- Closes the left flank of a small classroom robot's trunk, in front of its middle plane. Millimetres: x from the centre, z from the floor, front is -y.
- Pelvis shell: seam in front view from (26.6, 90.1) through (36, 93.7) to (46.6, 98).
- Chest shell: seam from (26.6, 90.1) through (29, 116.3) and (36.2, 127) to (41, 132.5).
- Back shell: meets it at y = 0.
- The outside continues the trunk's surface, 46.8 half wide at z 101.5 and 40 deep at the centre.
- Inner frame: two seats facing forward at y = -20, at (36.2, 101) and (35.2, 112.5). Each has a 4.3 recess, 1 deep, and a 2.3 hole reached from behind; the frame is 1.5 thick under a screw's head.
- Arm opening: radius 10.3 about the x direction at y 0, z 137.7.
- Handled by children; hire staff replace it when scuffed. Glossy white, unpainted, no fixings in view.
- 3,000 a year.

A visible, replaceable skin without paint points to ABS, injection moulded, with the gloss coming from the tool. It draws straight forward, so nothing on it may undercut that direction.

The wall is 2 mm and follows the trunk's surface. Two bosses, 4.2 mm at their ends, grow from its inside to the frame's seats at y = -20 and enter the recesses, which locate the panel. They widen toward the skin for draft. Each has a blind, tapered 1.7 mm pilot, 5.5 mm deep. A 2 × 6 thread-forming screw from behind passes 1.5 mm of frame and has 4.5 mm left to bite, so no head shows.

The edges stand back 0.06 mm from the seam lines at the parting and lean away by 0.5° toward the front. The panel can then slide in between its neighbours without scraping, and the seam stays narrow. The arm's opening takes a bite out of the top rear corner.

CAD program (build123d, mm):

```python
"""Left flank panel."""

import math
from bisect import bisect
from functools import cache
from build123d import *

ADD, CUT, KEEP = Mode.ADD, Mode.SUBTRACT, Mode.INTERSECT
FRONT = -1
DRAFT = 0.6  # degrees, on ribs, bosses and rims
SKIN_DRAFT = 1.5  # degrees, where a skin meets the parting
SHELL = 2.0  # head and trunk
RIB = 1.2
GAP = 0.3  # between links that move
SEAM, SEAM_DRAFT = 0.06, 0.5  # between panels: a side at the parting, and how it opens
GROOVE_W = 0.7
COLLAR_GROOVE = 1.9
PILOT_D = 1.7
PILOT_DEEP = 6.5
PILOT_DRAFT = 0.7
BOSS_D = 4.2
NECK_R = 21.7
TRUNK = [(0, 59.3), (12, 59.9), (24, 62.3), (34.5, 67.5), (41, 75.5), (44.5, 84), (46.1, 92.5), (46.8, 101.5), (46.6, 108.5), (45.7, 116.5), (44.3, 123.5), (42, 131), (40.1, 138), (39.3, 144.5), (38.2, 150), (34, 153.9), (26, 155.7), (13, 156.5), (0, 156.7)]
TRUNK_Z, TRUNK_DEPTH, TRUNK_FULL = 107.0, 40.0, 2.6
WAIST_SEAM = [(0, 86.6), (13.5, 87.3), (26.6, 90.1), (36, 93.7), (46.6, 98), (52, 100.3)]
FLANK_SEAM = [(26.6, 90.1), (27.2, 100), (27.9, 110), (29, 116.3), (31.7, 121.5), (36.2, 127), (41, 132.5), (52, 144.5)]
COLLAR_SEAM = [(0, 147.1), (10, 147.3), (17.5, 148.7), (22.5, 151.4), (25.8, 155), (28, 159)]
ARM_HOLE_R, ARM_HOLE_Z = 10.3, 137.7
FLANK_SCREWS = [(36.2, 101, 20), (35.2, 112.5, 20)]


def slope(degrees):
    return math.tan(math.radians(degrees))


def both_sides(points):
    """A run of (x, z) from the middle outward, completed to run from left to right."""
    return [(-x, z) for x, z in reversed(points) if x] + list(points)


def grown(points, by):
    """A closed run of points, each moved outward."""
    run = [Vector(p[0], p[1]) for p in points]
    hand = math.copysign(1, sum(a.cross(b).Z for a, b in zip(run, run[1:] + run[:1])))
    out = []
    for a, b, c in zip(run[-1:] + run[:-1], run, run[1:] + run[:1]):
        m, n = (Vector(d.Y, -d.X).normalized() * hand for d in (b - a, c - b))
        out.append(b + (m + n) * (by / (1 + m.dot(n))))
    return out


def contour(outline, grow=0.0):
    """A face in XY. The outline lists corners (x, y) or (x, y, radius); a list among them is a spline from corner to corner, a list alone a closed one."""
    flat = [(p, isinstance(item, list)) for item in outline for p in (item if isinstance(item, list) else [item])]
    points = grown([p for p, _ in flat], grow)
    corners = [k for k, (_, smooth) in enumerate(flat) if not smooth]
    if not corners:
        return Face(Wire([Edge.make_spline(points, periodic=True)]))
    runs = [(points + points)[a:b + 1] for a, b in zip(corners, corners[1:] + [corners[0] + len(points)])]
    face = Face(Wire([Edge.make_line(*run) if len(run) == 2 else Edge.make_spline(run) for run in runs]))
    for k in corners:
        if len(flat[k][0]) > 2 and flat[k][0][2]:
            face = face.fillet_2d(flat[k][0][2], [face.vertices().sort_by_distance(points[k])[0]])
    return face


def across(y):
    """The front view's plane, at depth y."""
    return Plane.XZ.offset(-y)


def slab(outline, y0, y1, draft=DRAFT, mode=ADD, grow=0.0, on=across):
    """An outline drawn from y0, where it has its size, to y1. It narrows by the draft, or widens by a negative one."""
    ends = [on(y0) * contour(outline, grow), on(y1) * contour(outline, grow - slope(draft) * abs(y1 - y0))]
    loft(ends, ruled=True, mode=mode)


def post(x, z, d, y0, y1, draft=DRAFT, mode=ADD, on=across):
    """A round boss or hole from y0, where it has its size, to y1."""
    a, b = (on(y).from_local_coords((x, z)) for y in (y0, y1))
    far, plane = d / 2 - slope(draft) * abs(y1 - y0), Plane(a, z_dir=b - a)
    add(Solid.make_cone(d / 2, far, abs(y1 - y0), plane) if draft else Solid.make_cylinder(d / 2, abs(y1 - y0), plane), mode=mode)


def level(z):
    """The plan's plane, at height z."""
    return Plane.XY.offset(z)


def beside(x):
    """The side view's plane, at x."""
    return Plane.YZ.offset(x)


def barrel(d, x0, x1, z, mode=ADD, y=0.0):
    """A plain cylinder along x."""
    post(y, z, d, x0, x1, 0, mode, beside)


def bulge(n, count):
    """Points (across, high) at even steps along a quarter of a unit superellipse, from its side to its crown."""
    fine = [(math.cos(t) ** (2 / n), math.sin(t) ** (2 / n)) for t in (k * math.pi / 800 for k in range(400))] + [(0, 1)]
    run = [0]
    for a, b in zip(fine, fine[1:]):
        run.append(run[-1] + math.dist(a, b))
    out = []
    for k in range(count):
        s = run[-1] * k / count
        i = max(j for j, r in enumerate(run) if r <= s)
        t = (s - run[i]) / (run[i + 1] - run[i])
        out.append(tuple(p + (q - p) * t for p, q in zip(fine[i], fine[i + 1])))
    return out + [(0, 1)]


def read_off(table, x):
    """The values that a table of rows (x, values...) gives between its rows."""
    k = min(max(bisect(table, (x,)), 1), len(table) - 1)
    t = (x - table[k - 1][0]) / (table[k][0] - table[k - 1][0])
    return [a + (b - a) * t for a, b in zip(table[k - 1][1:], table[k][1:])]


@cache
def pillow(rim, centre, depth, n, side, wall=0.0):
    """Half a head or trunk: one patch that swells from its front outline, and eases into an oval toward the crown; with a wall, the room in it."""
    ring = Edge.make_spline([p - Vector(0, centre) for p in grown(both_sides(rim)[1:], -wall)], periodic=True)
    spots = [ring.position_at(k / 720) for k in range(720)]
    wide, tall = max(p.X for p in spots), (max(p.Y for p in spots) - min(p.Y for p in spots)) / 2
    radii = sorted((math.atan2(p.Y / tall, p.X / wide), math.hypot(p.X / wide, p.Y / tall)) for p in spots if p.X > -1)
    arch = [(k / 100, *p) for k, p in enumerate(bulge(n, 100)[::-1])]
    past, high, grid = 1.5 + wall / 4, depth - wall, []
    for v in (k / 11 for k in range(-11, 12)):
        grid.append([])
        for u in (k / 11 for k in range(-11, 12)):
            p, q = u * math.sqrt(1 - v * v / 2), v * math.sqrt(1 - u * u / 2)  # a square, laid on a disc
            (a, b), turn = read_off(arch, math.hypot(p, q)), math.atan2(q, abs(p))
            c, s = math.cos(turn), math.sin(turn)
            oval = (c ** (2 + a) + abs(s) ** (2 + a)) ** (-1 / (2 + a))
            size = a * (1 - slope(SKIN_DRAFT) * b) * (oval + (read_off(radii, turn)[0] - oval) * a ** 2)
            grid[-1].append((math.copysign(size * c * wide, p), side * ((high + past) * b - past), centre + size * s * tall))
    patch = Shell.make_loft([Wire([Edge.make_spline(row, parameters=list(range(len(row))))]) for row in grid]).face()
    return Solid(Shell([patch, Face(patch.outer_wire())])).fix()


def at_each(places):
    """A pattern of places (x, z), or (x, z, y), in the front view."""
    return Locations([(x, sum(y), z) for x, z, *y in places])


def boss(x, z, side, start, reach):
    """In a room: a boss from the wall to start, with its pilot."""
    post(x, z, BOSS_D, side * start, side * reach, -DRAFT, CUT)
    post(x, z, PILOT_D, side * (start - 0.5), side * (start + PILOT_DEEP - 1), PILOT_DRAFT)


def shell(form, room):
    """A moulding: its outer form, which the cavity gives, less its room, which the core gives."""
    with BuildPart() as half:
        add(form)
        add(room, mode=CUT)
    return half.part


def trunk_skin(side, wall=0.0):
    return pillow(tuple(TRUNK), TRUNK_Z, TRUNK_DEPTH, TRUNK_FULL, side, wall)


def curve(points):
    return [points[0], points[1:-1], points[-1]]


def band(points, wide):
    """A strip along a run of points."""
    run, sides = [Vector(*p) for p in points], ([], [])
    for k, p in enumerate(run):
        way = (run[min(k + 1, len(run) - 1)] - run[max(k - 1, 0)]).normalized() * wide / 2
        sides[0].append((p.X - way.Y, p.Y + way.X))
        sides[1].append((p.X + way.Y, p.Y - way.X))
    return curve(sides[0]) + curve(sides[1][::-1])


def collar_seam(side, backing=0.0):
    """The groove round the collar; with a backing, the rib that runs behind it."""
    with BuildPart() as seam:
        slab(band(both_sides(COLLAR_SEAM), GROOVE_W + 2 * backing), -(0.2 + 2 * backing) * side, side * 36, -DRAFT)
        add(trunk_skin(side, COLLAR_GROOVE + backing), mode=CUT)
    return seam.part


def neck_and_arm_holes():
    post(0, 0, 2 * (NECK_R + GAP), 146, 160, 0, on=level)
    barrel(2 * ARM_HOLE_R, -50, 50, ARM_HOLE_Z)


def panel_room(screws, holes):
    with BuildPart() as room:
        add(trunk_skin(FRONT, SHELL))
        if holes:
            add(collar_seam(FRONT, RIB), mode=CUT)
            neck_and_arm_holes()
        with at_each([(x, z, -y) for x, z, y in screws]):
            boss(0, 0, FRONT, 0, 25)
    return room.part


@cache
def flank_form():
    with BuildPart() as form:
        slab([*curve(WAIST_SEAM[2:]), FLANK_SEAM[-1], FLANK_SEAM[-2:0:-1]], 0, -45, SEAM_DRAFT, grow=-SEAM)
        add(trunk_skin(FRONT), mode=KEEP)
    return form.part


@cache
def flank_room():
    return panel_room(FLANK_SCREWS, True)


@cache
def make_left_flank_panel():
    return shell(flank_form(), flank_room())


result = make_left_flank_panel()
```
